Cables cross under the steel floor of a tracked carrier and must not hang into the crop. Design the support that carries them; two are used per machine, 80 a year.

Take the floor's underside as zero height and the middle between the two cable bundles as zero length. The bundles lie 30 mm to each side and run square to that length. The thickest cable is 9 mm, with its centre 22 mm below the floor. Plugs up to 24 mm thick must pass between support and floor, and the bundles with their spread need 95 mm of free width. Each bundle must be tied down separately.

Frame rails, 40 mm deep, stand 140 mm to one side of the middle and 75 mm to the other. Stay between them and above their undersides. The load is only the cables' weight, with shaking, in rain and mud.

A hat-shaped strip does the whole job: two flanges on the floor, two legs and a flat bottom. I cut it from 1.52 mm DC01 and fold it four times. It is 20 mm wide, and the 16 mm flanges give room to weld it to the floor.

The bottom's upper face lies 26.5 mm below the floor. A 9 mm cable centred at 22 mm rests on it, and a 24 mm plug still passes. The legs leave 98 mm between them.

The strip's underside is 28 mm down, so the 40 mm rails shield it from plants. At 132 mm overall it reaches 66 mm each way, inside the nearer rail at 75 mm.

Four slots of 10 x 6 mm stand in pairs, 24 mm apart, one pair round each bundle. A tie goes down through one slot and up through the other.

The model, in OpenSCAD:

```openscad
// Loom strap. Carries the cables across, under the floor; it is deep enough to pass their plugs, and slotted for ties.

$fn = 96;

T_SKIN = 1.52;
TUBE = 40;
Z_BASE = 560;
GROMMET_Y = [95, 155];
GROMMET_HOLE = 40;
Z_LOOM = 578;
TIE_SLOT = [10, 6];
SIDES = [-1, 1];
WIDTH = 20;

pitch = GROMMET_Y[1] - GROMMET_Y[0];
half = (pitch + GROMMET_HOLE) / 2;
low = Z_LOOM - Z_BASE - TUBE - 4.5 - T_SKIN / 2;

function way(a, b) = (b - a) / norm(b - a);
function left(w) = [-w.y, w.x];

// The arc round one corner, r from the centre of the bend; mid is the radius of the middle line.
function bend(p, a, b, mid, r) =
    let (steps = $fn / 4)
    [for (i = [0:steps])
        let (t = 90 * i / steps)
        p + (b - a) * mid + r * (a * sin(t) - b * cos(t))];

// One face of the folded sheet: side is 1 for the left of the middle line, -1 for the right.
function face(corners, thickness, side) =
    let (
        n = len(corners),
        ways = [for (i = [0:n - 2]) way(corners[i], corners[i + 1])],
        shift = side * thickness / 2,
        mid = 1.5 * thickness
    )
    concat(
        [corners[0] + left(ways[0]) * shift],
        [for (i = [1:n - 2])
            let (
                a = ways[i - 1],
                b = ways[i],
                turn = a.x * b.y - a.y * b.x
            )
            each bend(corners[i], a, b, mid, mid - turn * shift)],
        [corners[n - 1] + left(ways[n - 2]) * shift]
    );

// The section of a sheet that is folded square at each corner of its middle line.
module folded(corners, thickness) {
    upper = face(corners, thickness, 1);
    lower = face(corners, thickness, -1);
    polygon(concat(lower, [for (i = [len(upper) - 1:-1:0]) upper[i]]));
}

// A slot along y, by its overall length and width.
module slot(size) {
    hull()
        for (j = SIDES)
            translate([0, j * (size[0] - size[1]) / 2])
                circle(d = size[1]);
}

module strap() {
    corners = [
        [-half - 16, -T_SKIN / 2],
        [-half, -T_SKIN / 2],
        [-half, low],
        [half, low],
        [half, -T_SKIN / 2],
        [half + 16, -T_SKIN / 2]
    ];
    difference() {
        rotate([90, 0, 0])
            linear_extrude(WIDTH, center = true)
                folded(corners, T_SKIN);
        for (i = SIDES, j = SIDES)
            translate([i * pitch / 2 + j * 24 / 2, 0, low])
                linear_extrude(2 * T_SKIN, center = true)
                    slot(TIE_SLOT);
    }
}

strap();
```
